Design the fixed base of a bar robot, 200 a year. Heights are from the counter.

- Counter plate: four M12 from below on a 140 mm square, two 8 mm dowels 204 mm apart.
- Waist drive, lowered in from above: flange 147 mm across, seated at 163, twelve M5 on 132, two 6 mm dowels. Below the flange its body is 115 mm across, and the drive reaches down to 18.
- Shaft seal 165 mm outside, 7 wide, just under the turning shoulder, which is 192 mm across and starts at 195.
- Connector plate 86 × 110 at the back, 100 mm from the axis, centred at 92; its sockets and cell need a 64 × 88 opening. Six M4 hold it, in two columns 74 mm apart, with 49 mm from screw to screw.
- Bottom plate 177 mm across, 3 thick, twelve M4 on 165, heads 2.2 high, over a 150 × 2 O-ring.
- Rating plate 44 × 42, 1 thick, on the left side seen from behind, centred at 87.
- Two M4 earth screws inside, within reach through the foot.
- Gauge pin 4 × 12 for the waist's zero: it lies in a notch at the back of the top rim, 94 mm from the axis to its floor, and in a like one in the shoulder.

The drives put in 400 N m of tilting and 304 N m of twist. It is hosed down nightly. Stay within 280 mm across and keep it light.

The drive needs a wide chamber above a narrower foot, which calls for a sand core. I cast it in A356, foot up round one core, and mill it from four sides.

The column is 192 mm across to meet the shoulder, which leaves 13.5 mm round the seal's bore. Its wall is 7 mm under the deck and thickens to 10 at the foot; the flat milled for the rating plate leaves 4.7 mm there. Beside the connector opening, 400 N m gives only about 3 MPa even if the wall is taken as 7 mm, so casting sets the wall, not strength. A 12 mm deck carries the drive's flange and its M5 threads.

The foot flares to 240 mm, which puts metal round the M12 threads, and they stay blind so that water can't enter. Its 144 mm opening lets the core out and hands in. The bottom plate sits in a 6 mm recess, so plate and screw heads, 5.2 mm together, stay clear of the counter. A flat boss at the back carries the connector plate. Drive bore and dowel holes are cut in one set-up. Tumbling and paint finish it.

The model, in CadQuery:

```python
"""Base."""

import cadquery as cq

WAIST_HEIGHT = 195  # underside of the shoulder
ZERO_NOTCH = (4, 8)
ZERO_R = 94  # from the axis to the notch's floor
LEAD_IN = 0.5
PITCH = {4: 0.7, 12: 1.75}
BOTTOM_RING = (150, 2)
O_RING_GROOVE = (1.4, 0.75)  # wide and deep, in cords
OVERRUN = 8  # the cuts for the plates at the back and side run this far out from their faces, and the cut over the top rim twice as far
DECK = 12  # wall of a casting under a reducer's flange
HUB_PILOT = 3
HUB_LENGTH = 10
JOINT_GAP = 1.5
SEAL_WIDTH = 7
EARTH_LUG, EARTH_PAIR, EARTH_THREAD = (30, 24, 6), (14, 6.5), 7.6  # a cast lug in an opening; its two screws, apart and inside the edge
STOP_DOWELS = 30

# The waist's cartridge, with z = 0 under the reducer's flange and the output above
FLANGE, PCD, SCREW = 147, 132, 5
BODY, FACE = 115, 25
SEAL_SEAT_D = 165
DOWEL = (6, 9)  # diameter, depth in the casting
STOP_ANGLE = 270
LINK = FACE - HUB_PILOT + HUB_LENGTH
COLLAR = LINK - JOINT_GAP
SEAL_SEAT = COLLAR - SEAL_WIDTH - LEAD_IN
WELL = FLANGE + 2

COLUMN_R, COLUMN_WALL = 96, 7
FOOT_R, FOOT_RIM, FOOT_TOP, FOOT_FLARE, FOOT_ROOT_R = 120, 18, 34, 28, 99
FOOT_BORE, FOOT_RING = 144, 24
FOOT_SQUARE, FOOT_DOWELS = 140, 204  # four M12 from below and two dowel holes
BOTTOM_D = 178
BOTTOM_DEPTH = 6
BOTTOM_PCD = 165
BOTTOM_SCREWS = 12
PANEL = (86, 110)
PANEL_WINDOW = (64, 88)
PANEL_SCREWS = (74, 49)
PANEL_X, PANEL_Z, PANEL_BOSS = 100, 92, (105, 104, 156)
BASE_EARTH_Z = 13
RATING_PLATE, RATING_Y, RATING_Z = (44, 42), 94, 87

J1_SEAT = WAIST_HEIGHT - LINK
BASE_TOP, BASE_DECK = WAIST_HEIGHT - JOINT_GAP, J1_SEAT - DECK


def level(z):
    """A face at z that looks up."""
    return cq.Workplane("XY", origin=(0, 0, z))


def under(z):
    """A face at z that looks down."""
    return cq.Workplane(cq.Plane(origin=(0, 0, z), xDir=(1, 0, 0), normal=(0, 0, -1)))


def panel_face():
    return cq.Workplane("YZ", origin=(PANEL_X, 0, PANEL_Z))


def rating_face():
    return cq.Workplane("XZ", origin=(0, -RATING_Y, RATING_Z))


def spin(points):
    """Revolves a profile of (radius, z) about z; a third number rounds that corner, or chamfers it if it is negative."""
    profile = [p[:2] for p in points]
    sketch = cq.Sketch().polygon(profile + profile[:1])
    for u, v, size in (p for p in points if len(p) == 3):
        sketch.vertices(cq.selectors.NearestToPointSelector((u, v, 0)))
        if size > 0:
            sketch.fillet(size)
        else:
            sketch.chamfer(-size)
        sketch.reset()
    return cq.Workplane("XZ").placeSketch(sketch).revolve(360, (0, 0, 0), (0, 1, 0))


def blind_holes(spots, d, depth, core, deep):
    """Holes with the pointed end of the drill that goes before a tap or reamer."""
    bit = spin([(0, 0), (d / 2, 0), (d / 2, -depth), (core / 2, -depth), (core / 2, -deep), (0, -deep - 0.18 * core)]).val()
    return spots.eachpoint(lambda loc: bit.moved(loc), True)


def tapped(spots, m, depth):
    return blind_holes(spots, m, depth, m - PITCH[m], depth + 3 * PITCH[m])


def reamed(spots, d, depth):
    return blind_holes(spots, d, depth, d - 0.2, depth + 1)


def base_skin():
    reach, wide, high = PANEL_BOSS
    boss = (  # for the connector plate
        level(FOOT_RIM)
        .rect(reach + 1, wide + 2, centered=(False, True))
        .workplane(offset=high - FOOT_RIM)
        .rect(reach - 2, wide - 4, centered=(False, True))
        .loft()
        .edges()
        .filter(lambda e: e.Center().x > 1 and e.Center().z > FOOT_RIM + 1)
        .fillet(5)
    )
    column = spin([
        (0, 0), (FOOT_R, 0), (FOOT_R - 0.5, FOOT_RIM, 9), (FOOT_ROOT_R, FOOT_TOP, FOOT_FLARE),
        (COLUMN_R - 0.2, BASE_TOP + 3), (0, BASE_TOP + 3),
    ]).rotate((0, 0, 0), (0, 0, 1), 180)
    shells = [column.shells().val(), boss.shells().val()]

    def in_joint(edge):
        """Whether an edge lies where the boss meets the column and foot."""
        middle = cq.Vertex.makeVertex(*edge.positionAt(0.5).toTuple())
        return all(shell.distance(middle) < 0.01 for shell in shells)

    return column.union(boss).edges().filter(in_joint).fillet(5)


def base_room():
    r = COLUMN_R - COLUMN_WALL
    room = spin([
        (0, -1), (FOOT_BORE / 2, -1), (FOOT_BORE / 2, FOOT_RING, 4), (r, FOOT_RING + 8, 10),
        (r + 0.5, BASE_DECK, 8), (0, BASE_DECK),
    ])
    wide, high, corner = EARTH_LUG
    lug = (
        cq.Workplane("XY", origin=(0, -FOOT_BORE / 2, BASE_EARTH_Z))
        .box(wide, high, DECK + 1, centered=(True, True, False))
        .edges("|Z")
        .fillet(corner)
    )
    return room.cut(lug)


base = base_skin().cut(base_room())

# What the casting loses to the cartridge: bore, flange well and seal seat, and all beyond the collar
seat = spin([
    (0, -DECK - 1), (BODY / 2, -DECK - 1), (BODY / 2, 0, -LEAD_IN), (WELL / 2, 0), (WELL / 2, SEAL_SEAT),
    (SEAL_SEAT_D / 2, SEAL_SEAT), (SEAL_SEAT_D / 2, COLLAR, -LEAD_IN), (FOOT_R, COLLAR),
    (FOOT_R, COLLAR + 2 * OVERRUN), (0, COLLAR + 2 * OVERRUN),
]).translate((0, 0, J1_SEAT))
base = base.cut(seat)

wide, long = ZERO_NOTCH
base = base.cut(level(BASE_TOP).center(ZERO_R + 2 * wide, 0).slot2D(4 * wide, wide).extrude(-long))

# The flange's screws, and the dowels that clock the cartridge and carry its stop
base = base.cut(level(J1_SEAT).polarArray(PCD / 2, 15, 360, 12).circle(SCREW / 2).extrude(-DECK - 1))
base = base.cut(reamed(level(J1_SEAT).polarArray(PCD / 2, STOP_ANGLE - STOP_DOWELS, 2 * STOP_DOWELS, 2), *DOWEL))

# The bottom plate's recess; its ring is squeezed by a quarter, and fills three quarters
base = base.cut(level(0).circle(BOTTOM_D / 2).extrude(BOTTOM_DEPTH))
bore, cord = BOTTOM_RING
base = base.cut(
    level(BOTTOM_DEPTH).circle(bore / 2 + O_RING_GROOVE[0] * cord).circle(bore / 2).extrude(O_RING_GROOVE[1] * cord)
)

base = base.cut(panel_face().rect(PANEL[0] + 1, PANEL[1] + 1).extrude(OVERRUN).edges("|X").fillet(6.5))
base = base.cut(panel_face().rect(*PANEL_WINDOW).extrude(-22).edges("|X").fillet(8))
base = base.cut(rating_face().rect(2 * RATING_PLATE[0], RATING_PLATE[1] + 1).extrude(OVERRUN).edges("|Y").fillet(6.5))

earth_y = FOOT_BORE / 2 - EARTH_PAIR[1]
base = (
    base.cut(tapped(panel_face().rarray(*PANEL_SCREWS, 2, 3), 4, 10.5))
    .cut(tapped(under(BASE_EARTH_Z).pushPoints([(-EARTH_PAIR[0] / 2, earth_y), (EARTH_PAIR[0] / 2, earth_y)]), 4, EARTH_THREAD))
    .cut(tapped(under(0).rarray(FOOT_SQUARE, FOOT_SQUARE, 2, 2), 12, 20))
    .cut(reamed(under(0).pushPoints([(0, FOOT_DOWELS / 2), (0, -FOOT_DOWELS / 2)]), 8, 10))
    .cut(tapped(under(BOTTOM_DEPTH).polarArray(BOTTOM_PCD / 2, 0, 360, BOTTOM_SCREWS), 4, 9))
)

result = base
```
